- Gripping face of one jaw on a take-out gripper; it must hold smooth plastic parts without marking them.
- Seat: a flat aluminium face 8 mm wide, with 12.5 mm of face below the pad's centre. Datum: centre of the pad's back.
- Three holes in that face, at 0 and ±9 mm lengthwise: 3 mm across for the first 2 mm, countersunk to 3.9, then 4 mm across for 2.5 mm to the open outer side.
- The gripping surface must stand 3.5 mm off the seat, which sets the jaw's opening.
- Press: about 18 N at working pressure and 34 N at most, mostly near the lower end, as the jaw tilts. Slip load along the face: 7.5 N.
- Parts arrive at up to 80 °C.
- Worn pads are changed by the user, without glue.
- Quantity: 4,000 a year.

Hot parts and no marks point to silicone, transfer moulded. The pad fills its seat, 25 × 8 mm, with a 3 mm body and half-round ribs of 0.5 mm radius that bring the grip to 3.5 mm. Fourteen ribs at 1.6 mm pitch run across the pad, so they lie square to the slip. The last one is 2.1 mm from the end, where the tilted jaw presses.

Three studs hold the pad without glue. Each has a 3 mm neck, 2 mm long, and a 3.7 mm head that squeezes through the hole and springs out behind the step. The head tapers to 2.8 mm to lead it in. At 4.3 mm long in all, the stud ends 0.2 mm below the outer face. By itself that would leave nothing to pull it in by, and pushing only fattens the soft head against the hole. So each stud has a stem moulded on its end, 12 mm long and tapering from 2.8 to 2 mm: it passes loosely through the hole and stands about 8 mm out of the outer side when the head meets the hole. There it is pulled until the head is through, and is then cut off. The slip load spread over three necks is 7.5 N / 21.2 mm² = 0.35 MPa, which silicone carries easily.

The long edges at the front are rounded by 2 mm and the end edges by 0.8 mm, so no sharp corner presses into the part.

The part in CadQuery (millimetres):

```python
"""Pad."""

import cadquery as cq

FINGER_W = 8
LEG_T = 4.5
TIP_T = 8
PAD_L = 25
PAD_EDGE_R = 2
PAD_CORNER_R = 0.8
RIB_COUNT, RIB_PITCH, RIB_R, RIB_L = 14, 1.6, 0.5, 4.8
PAD_T = TIP_T - LEG_T - RIB_R
STUD_COUNT, STUD_PITCH = 3, 9
STUD_NECK_D, STUD_NECK_L = 3, 2
STUD_HEAD_D, STUD_TIP_D, STUD_HEAD_L, STUD_LAND = 3.7, 2.8, 2.3, 0.6
STEM_L, STEM_END_D = 12, 2  # each stud is pulled in by its stem, which is then cut off

pad = (
    cq.Workplane("XY", origin=(0, 0, -PAD_T))
    .box(PAD_L, FINGER_W, PAD_T, centered=(True, True, False))
    .faces("<Z")
    .edges("|X")
    .fillet(PAD_EDGE_R)
    .faces("<X or >X")
    .edges("not >Z")
    .fillet(PAD_CORNER_R)
)

# Gripping ribs
rib = (
    cq.Workplane("XY")
    .moveTo(0, RIB_L / 2)
    .radiusArc((RIB_R, RIB_L / 2 - RIB_R), RIB_R)
    .lineTo(RIB_R, -RIB_L / 2 + RIB_R)
    .radiusArc((0, -RIB_L / 2), RIB_R)
    .close()
    .revolve(180, (0, 0), (0, 1))
)
ribs = (
    cq.Workplane("XY", origin=(0, 0, -PAD_T))
    .rarray(RIB_PITCH, 1, RIB_COUNT, 1)
    .eachpoint(lambda loc: rib.val().moved(loc))
)

# Studs: their heads are pulled through the finger and spring out behind the step
stud = (
    cq.Workplane("XZ")
    .polyline(
        [
            (0, 0),
            (STUD_NECK_D / 2, 0),
            (STUD_NECK_D / 2, STUD_NECK_L),
            (STUD_HEAD_D / 2, STUD_NECK_L),
            (STUD_HEAD_D / 2, STUD_NECK_L + STUD_LAND),
            (STUD_TIP_D / 2, STUD_NECK_L + STUD_HEAD_L),
            # Pull stem
            (STEM_END_D / 2, STUD_NECK_L + STUD_HEAD_L + STEM_L),
            (0, STUD_NECK_L + STUD_HEAD_L + STEM_L),
        ]
    )
    .close()
    .revolve(360, (0, 0), (0, 1))
)
studs = (
    cq.Workplane("XY")
    .rarray(STUD_PITCH, 1, STUD_COUNT, 1)
    .eachpoint(lambda loc: stud.val().moved(loc))
)

result = pad.union(ribs).union(studs)
```
